A small air gripper picks warm plastic sprues with two identical jaws, facing each other. Design the jaw; 600 are needed each year.

Datum: the gripper's centre plane, and the height of the pivots.
- Pivots: 4 mm hardened pins, 10 mm either side of centre, in a fork slot 10.2 mm wide.
- A wedge 8 mm thick comes down the centre by 18 mm with up to 142 N. Its tip starts 27 mm above the pivots. Its sides slope 40 degrees from the axis up to a half width of 5.2 mm, then 20 degrees.
- Grip pad: 5.5 mm thick, 27 high and 42 long, with two M3 threads, one 12 mm above the other, 5 mm from one end; its middle is 26.5 mm below the pivots. The pads lie parallel on an 8 mm sprue.
- From there the jaw opens 14 degrees and can close 5.5 further.
- A coil spring 5 mm across, 16 mm long when open, pushes the jaws apart 6.5 mm below the pivots.

The wedge rubs on the jaw at every pick, over a million times a year.

The jaw is a lever with the wedge at the top and the pad at the bottom. Its nose is 26.1 mm above the pivot and the pad's middle 26.5 mm below, so force passes through almost one to one. Without friction the slim flank would push with at most 71/tan 20° = 195 N, and I size for that.

The nose is a 3.5 mm radius, set 5.8 mm inward of the pivot when open. It meets the steep point first for quick closing, then rides out on the slim flank for grip.

The finger is 6 mm thick and 10 mm wide. 195 N on the pad's middle, 13.5 mm below the pad's top edge, bends it with about 44 MPa there. The pad's middle also lies 16 mm to the side of the finger, and that twist adds about 37 MPa of shear. Together they count as some 77 MPa, far below the yield of 42CrMo4. Its seat is cut 14 degrees off the open position, so the pads come parallel on 8 mm. Two clearance holes take the pad's M3 screws from behind, and a pocket 6 mm wide and 3 deep keeps the spring in place.

Wear decides the material. The jaw is milled from 42CrMo4, and its nose is induction hardened. At 10 mm thick it has 0.2 mm of play in the fork.

The model, in CadQuery:

```python
"""Jaw, drawn open. The origin is the middle of its pivot hole, 10 mm from the gripper's centre plane; y points away from that plane, z up."""

import math
import cadquery as cq

LEAD_IN = 0.5
CLEARANCE = {3: 3.4, 4: 4.5, 5: 5.5, 6: 6.6, 8: 9, 10: 11, 12: 13}
PIVOT_Y = 10
PIVOT_D = 4
JAW_T, JAW_HUB, JAW_NOSE, JAW_NOSE_R, JAW_FINGER = 10, 5.5, (-5.8, 26.1), 3.5, 6
SPRUE_D = 8
JAW_SPLAY = 14
JAW_SPRING_Z, JAW_SPRING_FACE, JAW_SPRING_FLOOR = -6.5, -5, -2
JAW_SPRING_D = 6
JAW_PAD_H = 27
JAW_PAD_T = 5.5
JAW_PAD_TOP = -13
JAW_PAD_SCREW = 6


def outline(corners):
    """A flat shape from (u, v) corners; a third number rounds that corner."""
    points = [c[:2] for c in corners]
    shape = cq.Sketch().polygon([*points, points[0]])
    for u, v, radius in (c for c in corners if len(c) > 2):
        shape = shape.reset().vertices(cq.selectors.NearestToPointSelector((u, v, 0))).fillet(radius)
    return shape.reset()


def when_open(y, z):
    """Where a point of the jaw, as it holds a sprue, lies in the open one."""
    a = math.radians(JAW_SPLAY)
    return (y * math.cos(a) - z * math.sin(a), y * math.sin(a) + z * math.cos(a))


JAW_SEAT = SPRUE_D / 2 + JAW_PAD_T - PIVOT_Y
JAW_BACK = JAW_SEAT + JAW_FINGER
JAW_TIP = JAW_PAD_TOP - JAW_PAD_H
JAW_PAD_Z = JAW_PAD_TOP - JAW_PAD_H / 2


def jaw_body():
    """The jaw without its holes."""
    nose_y, nose_z = JAW_NOSE
    profile = outline([
        (JAW_SPRING_FACE, -10.5),
        (*when_open(JAW_SEAT, JAW_PAD_TOP + 2.5), 2.1),
        when_open(JAW_SEAT, JAW_TIP),
        (*when_open(JAW_BACK, JAW_TIP), 2),
        (*when_open(JAW_BACK, JAW_PAD_TOP - 2), 5),
        (JAW_HUB + 1, 0, 8),
        (nose_y + JAW_NOSE_R - 0.2, nose_z + 0.8),
        (nose_y - JAW_NOSE_R + 0.8, nose_z - 1),
        (JAW_SPRING_FACE, 0),
    ])
    body = cq.Workplane("YZ", origin=(-JAW_T / 2, 0, 0)).placeSketch(profile).extrude(JAW_T)
    nose = (
        cq.Workplane("YZ", origin=(-JAW_T / 2, 0, 0))
        .center(nose_y, nose_z)
        .circle(JAW_NOSE_R)
        .extrude(JAW_T)
    )
    return body.union(nose)


# Pivot hole, reamed, with a lead-in on the +x side
pivot = cq.Workplane("YZ", origin=(-JAW_T / 2, 0, 0)).circle((PIVOT_D + 0.1) / 2).extrude(JAW_T)
part = (
    jaw_body()
    .cut(pivot)
    .edges(cq.selectors.NearestToPointSelector((JAW_T / 2, 0, 0)))
    .chamfer(LEAD_IN)
)

# Spring seat
spring_seat = (
    cq.Workplane("XZ", origin=(0, JAW_SPRING_FACE, JAW_SPRING_Z))
    .circle(JAW_SPRING_D / 2)
    .extrude(JAW_SPRING_FACE - JAW_SPRING_FLOOR)
)

# Pad screws, from the back of the finger
pad_screws = (
    cq.Workplane(cq.Plane(
        origin=(0, *when_open(JAW_BACK, JAW_PAD_Z)),
        xDir=(1, 0, 0),
        normal=(0, *when_open(-1, 0)),
    ))
    .pushPoints([(0, -JAW_PAD_SCREW), (0, JAW_PAD_SCREW)])
    .circle(CLEARANCE[3] / 2)
    .extrude(JAW_FINGER)
)

result = part.cut(spring_seat).cut(pad_screws)
```
